A robot's head turns on a hollow post. The head's motor rides in the head and its pinion walks round a fixed gear; that gear is your part, and it also keeps the bearing on the post.

Heights from the head's underside: the bearing's inner ring (bore 25, land Ø28.8) ends at 11.5, and the post's Ø25 journal ends at 14. The post has four M2.5 threads on Ø19.5 and a 14 mm bore for leads, lined by a Ø13.4 guard tube whose 0.8 bead must be caught at the joint. The pinion has 30 teeth, module 1, 20°, between heights 16 and 21, on an axis 39 away. Screw heads that turn with the head, on Ø50, reach 14.9.

The drive gives 1.44 N m at the head. Somebody will lift the whole robot by its head, 40 N. We make 100 a year.

With the axes 39 apart and 30 teeth on the pinion, this gear gets 48 teeth, Ø50 over the tips. The tooth force is 1.44 / 0.024 = 60 N, light work for 6061 aluminium and a 5 mm face. It is turned from bar and hobbed on its pocket, so the teeth run true to the journal that the pocket sits on.

The Ø25.06 pocket slips 2.5 over the journal and centres the gear. Round it a Ø28.4 hub reaches down to the bearing's inner ring and keeps it on the post when the robot is lifted by its head. The hub also raises the teeth to 16, which leaves 1.1 over the turning screw heads.

Four 2.9 holes take M2.5 screws into the post. The bore is 14, as in the post, with a 0.8 chamfer at the joint for the guard's bead.

The part in build123d (millimetres):

```python
"""Neck wheel."""

import math
from collections import namedtuple
from build123d import *

BREAK = 0.4  # lead-in on turned edges
CLEAR = {2: 2.4, 2.5: 2.9, 3: 3.4}  # clearance holes
HORN_GAP = 0.5
Bearing = namedtuple("Bearing", "bore outside width land")
NECK_BEARING = Bearing(25, 37, 7, 28.8)  # 6805
MODULE, PRESSURE_ANGLE, BACKLASH = 1, 20, 0.1
NECK_TEETH = 48
GEAR_W = 5
BEAD = 0.8
NECK_SHOULDER_D = 28.4
NECK_BORE = 14
NECK_BEARING_Z, NECK_POST_TOP, NECK_GEAR_Z, NECK_WHEEL_PCD = 4.5, 14, 16, 19.5
NECK_SEAT_TOP = NECK_BEARING_Z + NECK_BEARING.width
HEAD_SERVO_Z = NECK_GEAR_Z + GEAR_W + HORN_GAP


def circle_of(pcd, start=45, count=4):
    return [(pcd / 2 * math.cos(a), pcd / 2 * math.sin(a)) for a in (math.radians(start + 360 * k / count) for k in range(count))]


def half_section(profile):
    """The face to revolve, from (radius, z) corners."""
    with BuildSketch(Plane.XZ) as section:
        with BuildLine():
            Polyline(*profile, close=True)
        make_face()
    return section.sketch


def tooth_gaps(teeth):
    """The gaps of an involute wheel; a tooth lies on +x."""
    pitch_r = MODULE * teeth / 2
    base_r, root_r, over_r = pitch_r * math.cos(math.radians(PRESSURE_ANGLE)), pitch_r - 1.25 * MODULE, pitch_r + 1.2 * MODULE
    involute = lambda r: math.tan(a := math.acos(min(base_r / r, 1))) - a
    half = lambda r: (math.pi * MODULE / 2 + BACKLASH) / (2 * pitch_r) - involute(pitch_r) + involute(r)
    radii = [root_r + (over_r - root_r) * k / 5 for k in range(6)]
    left, right = ([(r * math.cos(half(r)), s * r * math.sin(half(r))) for r in radii] for s in (1, -1))
    with BuildSketch() as gap:
        with BuildLine():
            Spline(*left)
            Line(left[-1], right[-1])
            Spline(*right)
            ThreePointArc(right[0], (root_r, 0), left[0])
        make_face()
    with BuildSketch() as gaps:
        with PolarLocations(0, teeth, start_angle=180 / teeth):
            add(gap.sketch)
    return gaps.sketch


def tip_radius(teeth):
    return MODULE * (teeth + 2) / 2


def neck_wheel_profile():
    hub, tip, pocket, bore, top = NECK_SHOULDER_D / 2, tip_radius(NECK_TEETH), NECK_BEARING.bore / 2 + 0.03, NECK_BORE / 2, NECK_GEAR_Z + GEAR_W
    return [(hub, NECK_SEAT_TOP), (hub, NECK_GEAR_Z), (tip, NECK_GEAR_Z), (tip, top), (bore + BREAK, top), (bore, top - BREAK),
            (bore, NECK_POST_TOP + BEAD), (bore + BEAD, NECK_POST_TOP), (pocket, NECK_POST_TOP), (pocket, NECK_SEAT_TOP + BREAK),
            (pocket + BREAK, NECK_SEAT_TOP)]


with BuildPart() as wheel:
    revolve(half_section(neck_wheel_profile()), Axis.Z)
    extrude(tooth_gaps(NECK_TEETH), HEAD_SERVO_Z, dir=(0, 0, 1), mode=Mode.SUBTRACT)
    with Locations(*circle_of(NECK_WHEEL_PCD)):
        Hole(CLEAR[2.5] / 2)

result = wheel.part
```
